This is the armoured rear body shell of a toy spider, which a child's hand may press with 50 N. With x from the centre line, y tailward from the middle of the leg rows and z from the floor, it stands on the deck at (0,−1.6,26.6) and in two chassis seats, 3.56 mm wide and 1.3 mm deep, at (±32,41,11), held by 1.7 mm screws from below. It must clear leg pin heads at x ±33, y up to 18, whose tops are at z 28; a cell up to z 30.5 between y 5 and 26; and a fan motor's hooks, 11 mm across, up to z 36.3 at y 41. The chassis wall behind the legs ends at z 11.9, and a notch in the head ends at y −10.5. A red back panel and a lime liner, glued inside, must show. Yearly need: 200,000.

A domed ABS shell with a 1 mm wall spreads the hand's load to three posts. Even if one took all 50 N, its 7.5 mm² beside the screw hole would see 6.7 MPa. The rear posts, 3.4 mm across, drop into their seats and centre the shell before the screws go in.

It is injection moulded and parted along its rim. The rim runs at z 27.4 to 28.3 over the legs, then steps down behind them to z 12, just above the chassis wall. A bead inside stiffens that step.

Armour plates stand 0.35 to 1.7 mm proud, most with sloping edges, and the thick ones are cored from below against sink marks. Windows between the plates show the red and lime pieces. The tail stub points backward, across the mould's opening, so a slide forms its 5 mm deep bore.

CAD program (CadQuery, mm):

```python
"""Abdomen."""

import math
import cadquery as cq

WALL = 1.0
DRAFT = 1.0
SIDES = (1, -1)  # left, right
FOOT_Z = 11
ABDOMEN = [(-4, 17, 31.5, 2.3), (0, 27, 34.5, 2.3), (5, 33, 37.5, 2.3), (12, 37, 39.5, 2.2), (22, 39.5, 41, 2.1), (32, 40, 41.5, 2), (42, 37.5, 40.5, 1.9), (52, 32.5, 37, 1.9), (60, 26, 33, 1.9), (66, 18.5, 28, 1.9), (69.5, 9.5, 21.5, 2), (70.5, 4, 16, 2)]
PLATE, BEVEL = 0.7, 0.5  # armour plates stand out so far, with sloping edges
SKIRT_Z = 12
ABDOMEN_RIM = [(-30, 27.4), (8, 27.4), (12, 28.3), (21.5, 28.3), (26.5, 25), (29.5, SKIRT_Z), (100, SKIRT_Z)]
RIM_BEAD = [(29, 19.5), (30, 22), (32.5, 27.7), (38.3, 29.6), (42, 29.6), (42, 19.5)]  # stiffens the rim from inside where it steps down behind the legs
RIM_BEAD_Z = 17  # it ends where it is still a wall thick
RED_WINDOW = [(0, 1), (3.8, 4.5), (9.2, 8.3), (8.8, 17.3), (6.6, 17.8), (6.5, 20.8), (8.7, 23.7), (14.8, 29.5), (14.8, 35.5), (13, 36.8), (6.5, 32.6), (6.5, 38.4), (8.9, 41.6), (12.5, 44.4), (16.5, 46.7), (13, 52.5), (7, 56), (0, 57)]
SIDE_WINDOW = [(15.2, 11), (21, 15), (25.5, 20), (26.3, 25.5), (24.5, 33), (20.5, 33), (20.4, 22.8), (15, 17)]
REAR_WINDOW = [(7.5, 61), (14, 56.5), (19, 53.5), (18, 58), (14, 61.5), (8.5, 64)]
FRONT_CLAW = [(5, 16), (9.5, 17.6), (16, 16.3), (22, 22.5), (22, 33.4), (16.8, 35.3), (13, 34), (5, 22)]
REAR_CLAW = [(5, 30.5), (14, 35.2), (17.5, 36), (25.6, 34.6), (19, 49.3), (15, 47.8), (5, 40)]
BREAST = [(0, -3), (11.7, -0.5), (11.9, 7), (16, 11.5), (16.5, 18.5), (0, 19.5)]
CHEVRON = [(0, -3), (5, -1.8), (7, 1.5), (6, 7), (0, 7)]
FLANK_BAND = [(30.5, 29), (34, 29.8), (30.8, 41), (23.8, 54), (20.7, 52.5), (26.8, 40)]
FLANK_RIBS, FLANK_RIB_ZS = (30.5, 48.5, 10), (23.8, 19.8)  # first, last, count
HATCH_RIB_YS, HATCH_RIB_W, HATCH_RIB_TOP = (32.5, 34.5, 36.5, 38.5), 1.1, 18.2  # in front of the hatch
HATCH, HATCH_TOP = [(33, 40.5), (41, 42), (38, 51), (32, 57), (26, 53.5)], 18.6
HATCH_LID, HATCH_LID_TOP = [(33, 43.2), (41, 44.7), (38, 50.5), (34, 54.8), (28, 51.3)], 17.2
YOKE = [(0, -10.3), (5.6, -10.3), (11.4, -6.9), (13.2, -2), (20.5, 0), (20, 4), (11, 1.5), (5, -0.5), (0, -0.5)]
YOKE_TOP = 32.2
DIAMOND_Y, DIAMOND_FOOT, DIAMOND_HEAD, DIAMOND_TOP = -6, (10.8, 8.2), (5.2, 4.8), 34.4
SOCKET_AT, SOCKET_R, SOCKET_TOP, SOCKET_BORE, SOCKET_DEEP = (22, 2), 3.4, 34.6, 3.4, 1.2
BELLY_HOSE = [(25.2, 4.6, 31.9), (28.3, 8.6, 31.5), (30.8, 13.3, 31.3), (32.3, 19, 30.7), (33.5, 24, 29.5)]
BELLY_HOSE_R, BELLY_HOSE_PITCH, BELLY_HOSE_TAPER = 2.2, 2.1, 0.05
TAIL_PLATE, TAIL_PLATE_H = [(0, 57.5), (8.3, 59), (8, 62), (4.5, 68), (0, 68)], 1.7
TAIL_PLATE_ROOM = [(0, 58.8), (6.3, 60), (6.2, 61.8), (4.2, 65.7), (0, 65.7)]
CLAW_ROOMS = [[(10.6, 19.2), (13.6, 18.8), (18.6, 23.6), (18.8, 32.4), (16.8, 33), (16.6, 28.6)], [(11, 38.6), (16, 38.4), (23, 36.8), (18.6, 46), (13.4, 42.8)]]
TAIL_HOOD, TAIL_HOOD_Z = [(58.3, 7.5, 35.2), (63.4, 8.2, 33.2), (64, 8.7, 33.8), (64.8, 8.5, 33.6), (65.2, 7.7, 32.7), (65.7, 7.7, 32.9), (66.4, 7.3, 32.6), (66.9, 6.2, 31.2)], 24  # with two collars: y, half width, top
TAIL = [(62, 26.5, 5.3), (75, 25.4, 4.1)]  # y, height and radius of the stub
TAIL_BORE_R, TAIL_BORE_DEEP = 2.9, 5
SCREW_LONG = 6
SCREW_PILOT = 1.35
BOSS_R = 1.7
DECK_TOP = 26.6
ABDOMEN_POSTS = [(0, -1.6, DECK_TOP), (32, 41, FOOT_Z), (-32, 41, FOOT_Z)]


def both(half):
    """The whole outline of which half is the left side."""
    return [*half, *((-x, y) for x, y in reversed(half) if x)]


def flipped(points, side):
    return [(side * p[0], *p[1:]) for p in points]


def together(bodies):
    """Several bodies on one workplane."""
    return cq.Workplane().newObject([body.val() for body in bodies])


def inset(points, by):
    """The polygon with every side moved in by that much."""
    way = 1 if sum(a[0] * b[1] - a[1] * b[0] for a, b in zip(points, [*points[1:], points[0]])) > 0 else -1
    corners = []
    for a, b, c in zip([points[-1], *points], points, [*points[1:], points[0]]):
        m, n = (cq.Vector(p[1] - q[1], q[0] - p[0], 0).normalized() * way for p, q in ((a, b), (b, c)))
        step = (m + n) * (by / (1 + m.dot(n)))
        corners.append((b[0] + step.x, b[1] + step.y))
    return corners


def polygon(points):
    return cq.Wire.makePolygon([cq.Vector(*p) for p in points], close=True)


def prism(points, z0=0, z1=60, draft=0):
    """An upright prism from z0 to z1, which narrows toward z1 by the draft."""
    if not draft:
        return cq.Workplane(origin=(0, 0, z0)).polyline(points).close().extrude(z1 - z0)
    far = inset(points, abs(z1 - z0) * math.tan(math.radians(draft)))
    ring = [[(*p, z0) for p in points], [(*p, z1) for p in far]]
    walls = [[ring[0][k - 1], ring[0][k], ring[1][k], ring[1][k - 1]] for k in range(len(points))]
    faces = [cq.Face.makeFromWires(polygon(corners)) for corners in [*walls, *ring]]
    return cq.Workplane(obj=cq.Solid.makeSolid(cq.Shell.makeShell(faces)))


def slab(x0, x1, y0, y1, z0, z1, draft=0):
    return prism([(x0, y0), (x1, y0), (x1, y1), (x0, y1)], z0, z1, draft)


def post(x, y, r, z0, z1, draft=DRAFT):
    """A round post of radius r at z1, which widens toward z0 by the draft."""
    wide = r + abs(z1 - z0) * math.tan(math.radians(draft))
    way = cq.Vector(0, 0, 1 if z1 > z0 else -1)
    return cq.Workplane(obj=cq.Solid.makeCone(wide, r, abs(z1 - z0), cq.Vector(x, y, z0), way))


def pilot(x, y, z, way):
    """The cored hole of a thread-forming screw, from z up (1) or down (-1)."""
    return post(x, y, SCREW_PILOT / 2 - 0.05, z, z + way * SCREW_LONG, 0.8)


def below(rim):
    """All that lies under a line of (distance, height) points drawn on an upright plane."""
    side = [*rim, (rim[-1][0], -40), (rim[0][0], -40)]
    return cq.Workplane("YZ", origin=(-70, 0, 0)).polyline(side).close().extrude(140)


def between(rows, knots, at):
    """The row at a place on smooth curves that pass through the rows at their knots and never overshoot them."""
    k = min(max(sum(knot <= at for knot in knots) - 1, 0), len(rows) - 2)
    rate = lambda i: [(b - a) / (knots[i + 1] - knots[i]) for a, b in zip(rows[i], rows[i + 1])]
    slope = lambda i: [2 * p * q / (p + q) if p * q > 0 else 0 for p, q in zip(rate(max(i - 1, 0)), rate(min(i, len(rows) - 2)))]
    h = knots[k + 1] - knots[k]
    t = (at - knots[k]) / h
    return [(1 + 2 * t) * (1 - t) ** 2 * a + t * (1 - t) ** 2 * h * p + t * t * (3 - 2 * t) * b + t * t * (t - 1) * h * q for a, b, p, q in zip(rows[k], rows[k + 1], slope(k), slope(k + 1))]


def run_along(points):
    """The distance along the points, at each of them."""
    run = [0]
    for a, b in zip(points, points[1:]):
        run.append(run[-1] + math.dist(a, b))
    return run


def evenly(rows, step):
    """Rows at even steps, measured by their first three sizes."""
    knots = run_along([row[:3] for row in rows])
    count = max(round(knots[-1] / step), 4)
    return [between(rows, knots, knots[-1] * k / count) for k in range(count + 1)]


def arch(points):
    """A section: a spline through the points, closed by a line."""
    points = [cq.Vector(*p) for p in points]
    spline = cq.Edge.makeSpline(points, parameters=[float(k) for k in range(len(points))])
    return cq.Wire.assembleEdges([spline, cq.Edge.makeLine(points[-1], points[0])])


def grown(rows, by):
    """The rows of a dome that is larger all round by that much."""
    middle, half = (rows[0][0] + rows[-1][0]) / 2, (rows[-1][0] - rows[0][0]) / 2
    wide, high = max(r[1] for r in rows), max(r[2] for r in rows) - FOOT_Z
    return [(y + by * (y - middle) / half, w + by * w / wide, top + by * (top - FOOT_Z) / high, n) for y, w, top, n in rows]


def rows_of(rows, by=0):
    return evenly(grown(rows, by), 0.5)


def row_at(fine, y):
    return between(fine, [r[0] for r in fine], min(max(y, fine[0][0]), fine[-1][0]))


def height(fine, x, y):
    """The height of a dome above a point."""
    _, w, top, n = row_at(fine, y)
    return FOOT_Z + (top - FOOT_Z) * max(1 - abs(x / w) ** n, 0) ** (1 / n)


def dome(rows, by=0, step=4, count=20):
    """A smooth solid along y through the rows."""
    sections = []
    for y, w, top, n in evenly(grown(rows, by), step):
        turns = [k * math.pi / 400 for k in range(401)]
        fine = [(w * math.copysign(abs(math.cos(t)) ** (2 / n), math.cos(t)), FOOT_Z + (top - FOOT_Z) * abs(math.sin(t)) ** (2 / n)) for t in turns]
        run = run_along(fine)
        spots = [between(fine, run, run[-1] * k / count) for k in range(count + 1)]
        sections.append(arch([(x, y, z) for x, z in spots]))
    return cq.Workplane(obj=cq.Solid.makeLoft(sections))


def bevelled(rows, points, levels, z0):
    """A prism from z0 up whose sides follow a dome's skin: at each level (above the skin, inset) it has that inset."""
    points = [p for a, b in zip(points, [*points[1:], points[0]]) for n in [math.ceil(math.dist(a, b) / 6)] for p in ((a[0] + (b[0] - a[0]) * k / n, a[1] + (b[1] - a[1]) * k / n) for k in range(n))]
    rings = []
    for by, step in levels:
        fine = rows_of(rows, by)
        rings.append([(x, y, height(fine, x, y)) for x, y in inset(points, step)])
    rings = [[(x, y, z0) for x, y, _ in rings[0]], *rings, [(x, y, 50) for x, y, _ in rings[-1]]]
    return cq.Workplane(obj=cq.Solid.makeLoft([polygon(ring) for ring in rings], ruled=True))


def armour(rows, points, by, z0=FOOT_Z + 0.5):
    """A plate that stands out from a dome, with sloping edges."""
    return dome(rows, by).intersect(bevelled(rows, points, [(-0.5, -BEVEL / 2), (by + 0.5, BEVEL + by / 2)], z0))


def window(points):
    """An opening in the abdomen, with a sloping edge outside."""
    return bevelled(ABDOMEN, points, [(-0.2, 0), (2, -BEVEL * 1.6)], 14)


def bead(x, y, top, r, z0):
    """A round head on a drafted stem that stands on z0."""
    start, middle = ((r * math.cos(math.radians(a)), top - r + r * math.sin(math.radians(a))) for a in (3, 46.5))
    return (
        cq.Workplane("XZ")
        .moveTo(*start)
        .threePointArc(middle, (0, top))
        .lineTo(0, z0)
        .lineTo(r + (top - r - z0) * math.tan(math.radians(3)), z0)
        .close()
        .revolve(360, (0, 0), (0, 1))
        .rotate((0, 0, 0), (0, 0, 1), 17 * (x + y))
        .translate((x, y, 0))
    )


def hose(path, r, pitch, foot, taper=0):
    """A ribbed hose, moulded in relief on a web; foot is the level that the web stands on."""
    ribs = cq.Workplane()
    for k, (x, y, top) in enumerate(evenly(path, pitch)):
        ribs = ribs.union(bead(x, y, top, r - taper * k, foot - 0.1 * k))
    return ribs


def flank(y, z):
    """The point of the abdomen's left flank at that length and height."""
    _, w, top, n = row_at(rows_of(ABDOMEN), y)
    return w * (1 - ((z - FOOT_Z) / (top - FOOT_Z)) ** n) ** (1 / n), y


def tail_core(r, deep):
    y, z, _ = TAIL[-1]
    return cq.Workplane(obj=cq.Solid.makeCone(r + 0.6, r - 0.1, 20 + deep, cq.Vector(0, y + 20, z), cq.Vector(0, -1, 0)))


def abdomen_room(wall):
    yoke = prism(inset(both(YOKE), wall), 20, YOKE_TOP - wall - 0.2, DRAFT).intersect(slab(-15, 15, -20, 20, 0, 40))
    hood_room = post(0, TAIL_HOOD[1][0], 3.8 - wall, 20, TAIL_HOOD[1][2] - 1.2 - wall)
    plates = [(both(TAIL_PLATE_ROOM), TAIL_PLATE_H), *((flipped(room, side), PLATE) for room in CLAW_ROOMS for side in SIDES)]
    pockets = [dome(ABDOMEN, high - wall).intersect(prism(inset(room, wall - WALL), 24, 42, DRAFT)) for room, high in plates]
    pockets += [dome(ABDOMEN, 2 * PLATE - wall - 0.1).intersect(prism(inset(flipped(HATCH_LID, side), wall + 0.1), 10, HATCH_LID_TOP - wall - 0.1, DRAFT)) for side in SIDES]
    diamond = post(0, DIAMOND_Y, DIAMOND_HEAD[1] / 2 + 0.6 - wall, 20, DIAMOND_TOP - 0.5 - wall)
    return [dome(ABDOMEN, -wall), yoke, hood_room, *pockets, diamond, *(post(side * SOCKET_AT[0], SOCKET_AT[1], SOCKET_R - wall - 0.3, 20, SOCKET_TOP - SOCKET_DEEP - wall - 0.2) for side in SIDES)]


shell = (
    dome(ABDOMEN)
    .union(armour(ABDOMEN, both(BREAST), PLATE / 2))
    .union(armour(ABDOMEN, both(CHEVRON), PLATE))
    .union(prism(both(YOKE), 25, YOKE_TOP, 1))
)

diamond_foot, diamond_head = (
    cq.Sketch().rect(*size).vertices().fillet(0.7).moved(cq.Location(cq.Vector(0, 0, z)))
    for z, size in ((YOKE_TOP - 0.1, DIAMOND_FOOT), (DIAMOND_TOP, DIAMOND_HEAD))
)
diamond = cq.Workplane().placeSketch(diamond_foot, diamond_head).loft(ruled=True).translate((0, DIAMOND_Y, 0))
shell = (
    shell.union(diamond)
    .union(cq.Workplane(obj=cq.Solid.makeCone(1.8, 1.4, 0.35, cq.Vector(0, DIAMOND_Y, DIAMOND_TOP))))
    .cut(cq.Workplane(origin=(0, DIAMOND_Y, DIAMOND_TOP)).cylinder(0.7, 0.7))
)

low_skin = dome(ABDOMEN, PLATE / 2)
for side in SIDES:
    shell = (
        shell.union(armour(ABDOMEN, flipped(FRONT_CLAW, side), PLATE + 0.1))
        .union(armour(ABDOMEN, flipped(REAR_CLAW, side), PLATE + 0.3))
        .union(armour(ABDOMEN, flipped(FLANK_BAND, side), PLATE / 2))
        .union(dome(ABDOMEN, PLATE).intersect(prism(flipped(HATCH, side), 10, HATCH_TOP, DRAFT)))
        .union(dome(ABDOMEN, 2 * PLATE).intersect(prism(flipped(HATCH_LID, side), 10, HATCH_LID_TOP, DRAFT)))
    )
    (first, last, count), (high, low) = FLANK_RIBS, FLANK_RIB_ZS
    ys = [first + (last - first) * k / (count - 1) for k in range(count)]
    ribs = [[flank(y + dy, z) for dy, z in ((0, high), (0.9, high), (2.6, low), (1.7, low))] for y in ys]
    shell = shell.union(together([low_skin.intersect(prism(flipped(rib, side), 14)) for rib in ribs]))
    hatch_ribs = [slab(side * HATCH[0][0], side * (HATCH[1][0] + 1), y, y + HATCH_RIB_W, 10, HATCH_RIB_TOP, DRAFT / 2) for y in HATCH_RIB_YS]
    shell = shell.union(together([low_skin.intersect(rib) for rib in hatch_ribs]))
    shell = shell.union(hose(flipped(BELLY_HOSE, side), BELLY_HOSE_R, BELLY_HOSE_PITCH, 24, BELLY_HOSE_TAPER))
    socket = (
        cq.Workplane("XZ", origin=(side * SOCKET_AT[0], SOCKET_AT[1], 0))
        .polyline([(0, 25), (SOCKET_R + 0.2, 25), (SOCKET_R, SOCKET_TOP - 0.9), (SOCKET_R - 0.9, SOCKET_TOP), (0, SOCKET_TOP)])
        .close()
        .revolve(360, (0, 0), (0, 1))
    )
    shell = shell.union(socket)

shell = shell.union(dome(ABDOMEN, TAIL_PLATE_H).intersect(prism(both(TAIL_PLATE), 20, 40, DRAFT)))
hood = [arch([(w * math.cos(k * math.pi / 12), y, TAIL_HOOD_Z + (top - TAIL_HOOD_Z) * math.sin(k * math.pi / 12)) for k in range(13)]) for y, w, top in TAIL_HOOD]
shell = shell.union(cq.Workplane(obj=cq.Solid.makeLoft(hood, ruled=True)))
stub = [cq.Workplane(cq.Plane((0, y, z), (0, 0, -1), (0, 1, 0))).circle(r).val() for y, z, r in TAIL]
shell = shell.union(cq.Workplane(obj=cq.Solid.makeLoft(stub)))
shell = shell.cut(tail_core(TAIL_BORE_R, TAIL_BORE_DEEP))

for hollow in (below(ABDOMEN_RIM), *abdomen_room(WALL)):
    shell = shell.cut(hollow)
shell = shell.cut(together([window(both(RED_WINDOW)), *(window(flipped(SIDE_WINDOW, side)) for side in SIDES), *(prism(flipped(REAR_WINDOW, side), 20, 50, -DRAFT) for side in SIDES)]))
for side in SIDES:
    shell = shell.cut(cq.Workplane(origin=(side * SOCKET_AT[0], SOCKET_AT[1], SOCKET_TOP)).circle(SOCKET_BORE / 2).extrude(-SOCKET_DEEP))

inside = dome(ABDOMEN, -WALL / 2)
shell = shell.union(together([inside.intersect(prism(flipped(RIM_BEAD, side), RIM_BEAD_Z, 33, -DRAFT)).cut(below(ABDOMEN_RIM)) for side in SIDES]))
for x, y, z in ABDOMEN_POSTS:
    shell = shell.union(post(x, y, BOSS_R, 36, z, 0.6 * DRAFT).intersect(inside))
    shell = shell.cut(pilot(x, y, z, 1))

result = shell
```
